- Job: softly ends the downward travel of a sprung robot wheel on its guide rod, for instance when the robot is lifted.
- Guide: 12 mm ground shaft, upright, standing in a flat block 25 mm wide. Datum: the block's top face.
- Above it slides a plastic bush with a flange 20 mm across. At ride height the flange's underside is 18 mm above the datum.
- The wheel must be stopped after 15 mm of droop.
- Static load at the stop: 28 N per guide, from half the wheel unit's weight and one nearly relaxed spring.
- It must stay down on the block without fasteners while the wheel moves.
- Damp, with traces of disinfectant.
- Quantity: 6,000 a year.

The travel leaves 18 - 15 = 3 mm, and that is the length. A hard ring would do the counting but would knock on the bush's thin flange, so this one is polyurethane.

It is sawn from extruded tube: two square cuts and no mould. The bore is 11.8 mm, so it grips the 12 mm shaft by 0.2 and stays on the block. The outside is 17 mm, inside the 20 mm flange, so the whole face bears. That face is 118 mm², and 28 N on it is only 0.24 MPa, which should leave little permanent set.

The part in CadQuery (millimetres):

```python
"""Droop buffer."""

import cadquery as cq

BASE_T = 5
BASE_Z = 38
BASE_TOP = BASE_Z + BASE_T
DROOP = 15
CARRIER_Z = 70
BUSH_FLANGE = (20, 1)
BLOCK = (25, 110, 8)
BUFFER_D = 17
BUFFER_BORE = 11.8
DROOP_BUFFER_L = CARRIER_Z - BASE_TOP - BLOCK[2] - DROOP - BUSH_FLANGE[1]
outer = BUFFER_D
inner = BUFFER_BORE
length = DROOP_BUFFER_L

result = cq.Workplane("XY").circle(outer / 2).circle(inner / 2).extrude(length)
```
